Design the gear that drives the slow stage of a two-stage planetary reducer. It is carried only by the first stage's carrier and floats with it. Measure from the carrier's front face, z = 0, towards the output.

- Carrier: steel plate from z = -5 to 0. It is free for a joint out to 10 mm from the axis.
- The fast sun's end lies at z = -5.45 and must not be touched, even when this gear drifts 0.25 mm.
- Planets: three, 24 teeth, module 0.6, 20 degrees, spur, centres on a 14.4 mm radius, at z = 4.15 to 18.15.
- Around the gear is a cage with a 17 mm bore.
- A hardened stop faces its end at z = 18.75. Leave 0.25 mm of play.
- Torque 8.75 Nm continuous, 15 Nm at worst, at 600 rpm in grease for 10,000 hours.
- Make 1,500 a year.

Two times 14.4/0.6, less 24, leaves 24 teeth, 15.6 mm over the tips.

To join it to the carrier I let the same teeth run on behind the gear for 4.8 mm, topped to 14.425 mm. One pass of the hob then cuts gear and spline together. The flanks carry the torque, and the tips are 0.025 mm tight in a 14.4 mm profile, which keeps the gear in place. The full-height teeth stop against the carrier's face, and a 1 mm relief there lets the grinding wheel run out.

The gear is 18.5 mm long. It covers the planets and leaves the 0.25 mm to the stop. At worst each mesh carries 15,000/(3 x 7.2) = 695 N, and 695/(14 x 0.6) times about 3 is 250 MPa at the roots. The flanks are the harder case, about 850 MPa in continuous running, so it is 20MnCr5, carburised.

The model, in CadQuery:

```python
"""Second sun gear."""

from math import acos, cos, degrees, radians, sin, tan
import cadquery as cq

EDGE = 0.3  # usual chamfer
SUN2_GRIP = 0.025
RELIEF_W, RELIEF = 1, 0.4  # grinding relief at a shoulder: width, and what it takes off the diameter
MODULE, PRESSURE_ANGLE = 0.6, 20
THINNING = 0.012
SUN2_TEETH = 24
SUN2_W = 18.5
SUN2_SHANK_D = 14.4
SUN2_SHANK_L = 4.8


def polar(radius, angle):
    return radius * cos(radians(angle)), radius * sin(radians(angle))


def turned(*corners):
    """Turned piece. A corner is (diameter, z)."""
    return (
        cq.Workplane("XZ")
        .polyline([(d / 2, z) for d, z in corners])
        .close()
        .revolve(360, (0, 0, 0), (0, 1, 0))
    )


def relief_under(seat_d, z):
    """Corners of the grinding relief under a shoulder at z."""
    return (seat_d, z - RELIEF_W), (seat_d - RELIEF, z - RELIEF_W), (seat_d - RELIEF, z)


def toothed(teeth, inner, flank_from, flank_to, outer, thinning):
    """Outline with involute flanks between two radii, joined by arcs that reach inner and outer. A tooth points along x."""
    pitch_r, step = MODULE * teeth / 2, 360 / teeth
    base_r = pitch_r * cos(radians(PRESSURE_ANGLE))

    def involute(radius):
        angle = acos(min(base_r / radius, 1))
        return degrees(tan(angle) - angle)

    radii = [flank_from + (flank_to - flank_from) * share for share in (0, 0.1, 0.3, 0.6, 1)]
    flank = [(r, step / 4 - degrees(thinning / 2 / pitch_r) + involute(pitch_r) - involute(r)) for r in radii]
    outline = cq.Workplane("XY").moveTo(*polar(flank_from, -flank[0][1]))
    for middle in (k * step for k in range(teeth)):
        rise = [polar(r, middle - half) for r, half in flank]
        fall = [polar(r, middle + half) for r, half in reversed(flank)]
        outline = (
            outline.spline(rise[1:], includeCurrent=True)
            .threePointArc(polar(outer, middle), fall[0])
            .spline(fall[1:], includeCurrent=True)
            .threePointArc(polar(inner, middle + step / 2), polar(flank_from, middle + step - flank[0][1]))
        )
    return outline.close()


def tip_d(teeth):
    return MODULE * (teeth + 2)


def spur_teeth(teeth):
    pitch_r = MODULE * teeth / 2
    outer = pitch_r + 1.2 * MODULE  # on a gear the turned blank gives the tips
    return toothed(teeth, pitch_r - 1.25 * MODULE, pitch_r * cos(radians(PRESSURE_ANGLE)), outer, outer, THINNING)


teeth = SUN2_TEETH
width = SUN2_W
shank = SUN2_SHANK_D + SUN2_GRIP
shank_l = SUN2_SHANK_L

blank = (
    turned((0, -shank_l), (shank, -shank_l), *relief_under(shank, 0),
           (tip_d(teeth), 0), (tip_d(teeth), width), (0, width))
    .faces("<Z or >Z")
    .edges()
    .chamfer(EDGE)
)

length = width + shank_l
toothed_bar = spur_teeth(teeth).extrude(length).union(spur_teeth(teeth).extrude(-length))

result = blank.intersect(toothed_bar)
```
